A small motor's steel can, 35.8 mm outside, 1 mm thick and 54.7 mm long, is too thin for its magnets: each side has to return about 0.145 mWb. This piece goes round the can to help carry that flux, and must slide on from the can's front face at z = 0, stay put when shaken, and keep the whole within 42 mm. The magnets lie from z = 3.5 to 38.5, centred at 90 and 270°, with pressed-in stops just ahead of z = 3.5 and air vents at 0 and 180° from z = 40.6 to 47.6; it is visible on the finished product, and 50,000 are needed a year.

Even if the flux spreads over its whole length, the can alone has about 47 mm² a side beside its vents and would need 3.1 T, beyond what mild steel carries. A sleeve 0.6 mm thick and 35 mm long adds 21 mm² and brings that to 2.1 T, about where mild steel saturates.

It is blanked from DC01 strip, wrapped round a mandrel and painted grey. A closed tube would need a close fit on a drawn can. An open one, rolled tighter than it sits, grips by its own spring and takes up the can's tolerance, with no glue or weld. Free, it closes 8° further than on the can, to a bore of about 35 mm with its ends 0.6 mm apart.

On the can, the slit is 3.2 mm wide. It is turned to the middle of a magnet, where the flux divides to both sides and the yoke carries none, so the gap costs nothing.

Placed from z = 3.8 to 38.8, the sleeve covers all but 0.3 mm of the magnets' length and none of the vents. The outside comes to 37 mm.

The part in FreeCAD (millimetres):

```python
"""Flux sleeve, drawn as it sits on the can, not as rolled.

The slit is along +x, which is turned to 90 degrees on the can; z = 0 is the sleeve's front edge, 3.8 mm behind the can's front face.
"""

import FreeCAD as App
import Part
from FreeCAD import Vector
from math import asin, degrees

CAN_D = 35.8
SLEEVE_T = 0.6
SLEEVE_L = 35
SLEEVE_SLIT = 3.2
SLEEVE_GRIP = 0.04
CAN_R = CAN_D / 2
AXIS_HEIGHT = CAN_R + SLEEVE_T

SLEEVE_R = CAN_R - SLEEVE_GRIP / 2
SLEEVE_ARC = 360 - 2 * degrees(asin(SLEEVE_SLIT / 2 / AXIS_HEIGHT))

wall = Part.makeCylinder(SLEEVE_R + SLEEVE_T, SLEEVE_L, Vector(0, 0, 0), Vector(0, 0, 1), SLEEVE_ARC)
wall = wall.cut(Part.makeCylinder(SLEEVE_R, SLEEVE_L))

result = wall.rotated(Vector(0, 0, 0), Vector(0, 0, 1), 180 - SLEEVE_ARC / 2)
Part.show(result)
```
